A spraying drone stands on four sloping legs. Design the long member between the bracket at the frame and the foot.

- Both ends bear on flat seats in one plane, which leans 30 degrees from the vertical. Distances run down this plane, starting 3.7 mm below the frame's underside, measured along it.
- Bracket: seat ends at 47 mm; M4 threads at 26 mm (two, 10 mm either side of the middle) and at 40 mm (one, in the middle).
- Foot: seat from 336 mm to a ledge at 367 mm; M4 threads at 345 mm (middle) and 359 mm (two, 10 mm either side).
- Both seats are 38.1 mm wide.
- The drone's shell reaches 7.5 mm below the frame's underside.
- Worst landing: 400 N straight up, 149 mm outward of the member at its 40 mm hole. It must not stay bent.
- Screw heads must not stand out and catch on crops.
- 2,400 a year.

The landing bends the strut most at its top: 400 N x 149 mm = 60 N m at the 40 mm hole.

A flat bar 38.1 x 6.35 mm matches the seats and needs only sawing, drilling and edge rounding. Less a 9 mm countersink, its section modulus there is 29.1 x 6.35² / 6 = 196 mm3, so the stress is 304 MPa. 6061 yields at about 275 MPa and could stay bent. 7075-T6 yields at about 500 MPa, so the bar can remain thin.

It is 356 mm long. It starts 11 mm down, just clear of the shell, and its lower end stands on the foot's ledge, which takes the push along the leg directly. Three M4 screws hold each end, countersunk flush in the outer face. The long edges are rounded 1.5 mm.

The part in build123d (millimetres):

```python
"""Strut. x runs down it from its upper end, which lies 11 mm down from the brief's zero; z = 0 is the outer face, and the seats' plane is z = -6.35."""

from build123d import *

STRUT_W = 38.1
STRUT_T = 6.35
STRUT_L = 356
TOP_HOLES, FOOT_HOLES = ((15, 10), (15, -10), (29, 0)), ((8, 10), (8, -10), (22, 0))  # from each end, and across


def strut_holes():
    """Down the strut and across it: three at the top, then three at the foot."""
    return [*TOP_HOLES, *[(STRUT_L - x, y) for x, y in FOOT_HOLES]]


with BuildPart() as strut:
    Box(STRUT_L, STRUT_W, STRUT_T, align=(Align.MIN, Align.CENTER, Align.MAX))
    fillet(strut.edges().filter_by(Axis.X), 1.5)
    with Locations(*strut_holes()):
        CounterSinkHole(4.5 / 2, 9 / 2, counter_sink_angle=90)

result = strut.part
```
